Three servo motors sit on a robot's gear case, each on a mount like the one I'd like from you; that makes 450 a year. A fitter must be able to pull a motor by hand, with its pinion and the pinion's bearing still on the shaft.

Heights are from the gear case's seat.

- Gear case: 66 bore, 9 deep, then 59; four M6 threads on a 78 circle.
- Motor: 120 square flange, 95 pilot 4 high, four M8 on a 130 circle, 22 shaft 45 long.
- Pinion: 55 over its teeth, and solid beyond the shaft's end. There it runs in a 35 × 62 × 14 ball bearing, from 4 to 18, which must be free to float endwise.
- The next motor's axis is 126 away.

At peak the bearing pushes sideways with about 5 kN. The case warms by some 50 °C in work.

The bearing has to slide in and out by hand and still sit closely when warm. An aluminium seat of 62 would grow about 0.03 mm more than the steel bearing over 50 °C, so the neck is ductile iron. It is sand-cast round a core, which leaves little to bore out.

The neck is 72 high. The shaft then ends at 27, clear of the bearing, and the pinion has solid metal under it.

The bore does the work. From the motor's end it is 64.5, so the bearing drops freely through most of the length. Only the last stretch, from 20 to 2, is a close 62 seat, which lets the bearing float 2 either way. The throat below is 57, just enough for the pinion's teeth.

The four M6 screws go down inside the motor's pilot bore, with their heads seated at 60. The foot can then stay 92 across. The flange is 120 square, like the motor's, which leaves about 6 between neighbours. A 66 spigot centres the neck on the case.

The model, in build123d:

```python
"""Motor neck."""

import math
from functools import cache
from typing import NamedTuple
from build123d import *

DRAFT = 1.5
LEAD_IN = 1
SLIP = 0.02  # off the radius of a spigot or pin that slides in
THREAD_PITCH = {3: 0.5, 4: 0.7, 5: 0.8, 6: 1, 8: 1.25, 10: 1.5, 12: 1.75, 16: 2, 20: 2.5}
TAP_DRILL = {3: 2.5, 4: 3.3, 5: 4.2, 6: 5, 8: 6.8, 10: 8.5, 12: 10.2, 16: 14, 20: 17.5}
CLEARANCE = {3: 3.4, 4: 4.5, 5: 5.5, 6: 6.6, 8: 9, 10: 11, 12: 13.5, 16: 17.5, 20: 22}
COUNTERBORE = {6: 11, 8: 15, 10: 18, 12: 20, 16: 26, 20: 33}
COUNTERSINK = 2.24  # ISO 10642 head, times the thread
DRILL_POINT = 140
FLOAT = 2  # beside the outer ring of a bearing that only carries radially


class Holes(NamedTuple):
    """A pattern on a face whose z points out of the metal. kind: tapped, drilled, reamed, counterbored or countersunk."""

    face: Plane
    points: list
    kind: str
    size: float  # the thread or screw; the diameter if drilled or reamed
    depth: float
    head: float = 0  # depth of the counterbore
    edge: float = 0  # the chamfer at its mouth


class Key(NamedTuple):
    """DIN 6885 A."""

    width: float
    height: float
    length: float
    sunk: float  # keyway depth in the shaft
    proud: float  # keyway depth in the hub


def polar(r, angle):
    return r * math.cos(math.radians(angle)), r * math.sin(math.radians(angle))


def bolt_circle(r, count, start=0, skip=()):
    return [polar(r, start + 360 * k / count) for k in range(count) if k not in skip]


def oblong(x0, x1, y0, y1, r):
    return [(x1 - r, y1 - r, r), (x0 + r, y1 - r, r), (x0 + r, y0 + r, r), (x1 - r, y0 + r, r)]


def level(z, x=0, y=0, way=1):
    """A face that looks up, or down."""
    return Plane((x, y, z), (1, 0, 0), (0, 0, way))


class Socket(NamedTuple):
    """A threaded round socket; its angled plug's cable leaves along the face's x."""

    face: Plane
    thread: int

    @property
    def outlet(self):
        return Vector(1.3 * self.thread + 12, 0, SOCKET_HEIGHT + 0.7 * self.thread)


class Motor(NamedTuple):
    """Drawn from its flange's face: the body along +z, the shaft along -z."""

    frame: float
    body: float
    length: float
    brake: float
    cap_d: float
    cap: float
    pilot_d: float
    circle: float
    screw: int
    flange: float
    shaft_d: float
    shaft: float
    key: Key
    power: Socket
    signal: Socket
    key_in: float = 3  # from the shaft's end

    @property
    def key_at(self):
        return self.key.length / 2 + self.key_in - self.shaft


SOCKET_HEIGHT = 14
MOTOR_PILOT = 4
WRIST_MOTOR = Motor(120, 116, 205, 50, 90, 14, 95, 130, 8, 12, 22, 45, Key(6, 6, 25, 3.5, 2.8), Socket(Plane((-14, 20, 219), (-1, 0, 0), (0, 0, 1)), 23), Socket(Plane((-14, -20, 219), (-1, 0, 0), (0, 0, 1)), 17), 5)
BEARING_6007 = (35, 62, 14)


def motor_holes(motor, face, depth):
    return Holes(face, bolt_circle(motor.circle / 2, 4, 45), "tapped", motor.screw, depth)


MOTOR_NECK_R, MOTOR_NECK, MOTOR_NECK_FLANGE, MOTOR_NECK_SPIGOT_R, MOTOR_NECK_SPIGOT, MOTOR_NECK_THROAT_R = 46, 72, 16, 33, 8, 28.5
MOTOR_NECK_SEAT, MOTOR_NECK_RELIEF_D = 4, 64.5  # the pinion's bearing, from the neck's foot; the bore over it
MOTOR_NECK_POINTS = bolt_circle(39, 4)
MOTOR_NECK_HOLES = [
    motor_holes(WRIST_MOTOR, level(MOTOR_NECK), MOTOR_NECK_FLANGE + 4),
    Holes(level(MOTOR_NECK - MOTOR_PILOT - 1), MOTOR_NECK_POINTS, "counterbored", 6, MOTOR_NECK, 7),
]


def belt(circles, inset=0):
    """The face inside a line drawn anticlockwise round circles (x, y, r): r = 0 is a corner, r < 0 a hollow."""
    circles = [(Vector(x, y), r - inset) for x, y, r in circles]
    normals = []
    for (a, ra), (b, rb) in zip(circles, circles[1:] + circles[:1]):
        normals.append(math.degrees(math.atan2((b - a).Y, (b - a).X) - math.acos((ra - rb) / (b - a).length)))
    edges = []
    for k, (centre, r) in enumerate(circles):
        arrive, leave = normals[k - 1], normals[k]
        sweep = (leave - arrive) % 360 if r > 0 else -((arrive - leave) % 360)
        if r:
            edges.append(Edge.make_three_point_arc(*(centre + Vector(polar(r, arrive + sweep * t)) for t in (0, 0.5, 1))))
        after, r_after = circles[(k + 1) % len(circles)]
        edges.append(Edge.make_line(centre + Vector(polar(r, leave)), after + Vector(polar(r_after, leave))))
    return Face(Wire(edges))


def chamfered(profile):
    """A corner (r, z, c) becomes the two ends of its chamfer."""
    points = []
    for before, corner, after in zip(profile[-1:] + profile[:-1], profile, profile[1:] + profile[:1]):
        here = Vector(corner[:2])
        ends = [here + (Vector(p[:2]) - here).normalized() * corner[2] for p in (before, after)] if len(corner) > 2 else [here]
        points += [(p.X, p.Y) for p in ends]
    return points


def spin(profile, on=Plane.XY, mode=Mode.ADD, rounds=()):
    """Revolves a half section (r, z) about the plane's z; rounds: (number of a corner, radius)."""
    points = [on.from_local_coords((r, 0, z)) for r, z in chamfered(profile)]
    section = Face(Wire.make_polygon(points))
    for k, radius in rounds:
        section = section.fillet_2d(radius, [section.vertices().sort_by_distance(points[k])[0]])
    return revolve(section, Axis(on.origin, on.z_dir), mode=mode)


def bore(face, *steps):
    """Cuts steps (radius, depth) into a face, each with its lead-in."""
    profile, top = [(0, 1), (steps[0][0] + LEAD_IN, 1)], 0
    for r, depth in steps:
        profile += [(r + LEAD_IN, -top), (r, -top - LEAD_IN), (r, -depth)]
        top = depth
    spin(profile + [(0, -top)], face, Mode.SUBTRACT)


def boss(face, circles, height, mode=Mode.ADD):
    """A drafted pad that rises from a face: round a belt of circles, or one circle."""
    x, y, r = circles[0]
    sketch = belt(circles) if len(circles) > 1 else Pos(x, y) * Face(Wire.make_circle(r))
    return extrude(face * sketch, height, dir=face.z_dir, taper=DRAFT, mode=mode)


def drilled_depth(holes):
    """How deep the drill's full diameter goes."""
    return holes.depth + {"tapped": 2 * THREAD_PITCH.get(holes.size, 0), "reamed": 2}.get(holes.kind, 0)


def drill_size(holes):
    if holes.kind in ("drilled", "reamed"):
        return holes.size - 0.2 * (holes.kind == "reamed")
    return (TAP_DRILL if holes.kind == "tapped" else CLEARANCE)[holes.size]


def cut_holes(*patterns, point=DRILL_POINT):
    """Threads are plain, at their major diameter."""
    for holes in patterns:
        r, end = drill_size(holes) / 2, drilled_depth(holes)
        if holes.kind == "counterbored":
            mouth = [(COUNTERBORE[holes.size] / 2, 0), (COUNTERBORE[holes.size] / 2, -holes.head), (r, -holes.head)]
        elif holes.kind == "countersunk":
            mouth = [(COUNTERSINK * holes.size / 2, 0), (r, r - COUNTERSINK * holes.size / 2)]
        elif holes.kind == "drilled":
            mouth = [(r, 0)]
        else:
            mouth = [(holes.size / 2, 0), (holes.size / 2, -holes.depth), (r, -holes.depth)]
        if holes.edge:
            mouth[:1] = [(mouth[0][0] + holes.edge, 0), (mouth[0][0], -holes.edge)]
        profile = [(0, 1), (mouth[0][0], 1), *mouth, (r, -end), (0, -end - r / math.tan(math.radians(point / 2)))]
        form = Solid.revolve(Face(Wire.make_polygon([(a, 0, b) for a, b in profile])), 360, Axis.Z)
        with Locations(*seats(holes)):
            add(form, mode=Mode.SUBTRACT)


def seats(holes, rise=0):
    """Where a pattern's screws stand, so far above its face."""
    return [holes.face.location * Pos(x, y, rise) for x, y in holes.points]


MOTOR_NECK_BORE = (
    (WRIST_MOTOR.pilot_d / 2, MOTOR_PILOT + 1), (MOTOR_NECK_RELIEF_D / 2, MOTOR_NECK - MOTOR_NECK_SEAT - BEARING_6007[2] - FLOAT),
    (BEARING_6007[1] / 2, MOTOR_NECK - MOTOR_NECK_SEAT + FLOAT), (MOTOR_NECK_THROAT_R, MOTOR_NECK + MOTOR_NECK_SPIGOT + 1),
)


@cache
def motor_neck_body():
    half, under = WRIST_MOTOR.frame / 2, MOTOR_NECK - MOTOR_NECK_FLANGE
    with BuildPart() as body:
        boss(level(MOTOR_NECK, way=-1), oblong(-half, half, -half, half, 12), MOTOR_NECK_FLANGE)
        spin([(0, 0), (MOTOR_NECK_R, 0), (MOTOR_NECK_R + 2, under - 10), (half - 3, under), (0, under)], rounds=[(2, 10)])
    return body.part


with BuildPart() as neck:
    add(motor_neck_body())
    spin([(0, 0), (MOTOR_NECK_SPIGOT_R - SLIP, 0), (MOTOR_NECK_SPIGOT_R - SLIP, -MOTOR_NECK_SPIGOT, LEAD_IN), (0, -MOTOR_NECK_SPIGOT)])
    bore(level(MOTOR_NECK), *MOTOR_NECK_BORE)
    cut_holes(*MOTOR_NECK_HOLES)

result = neck.part
```
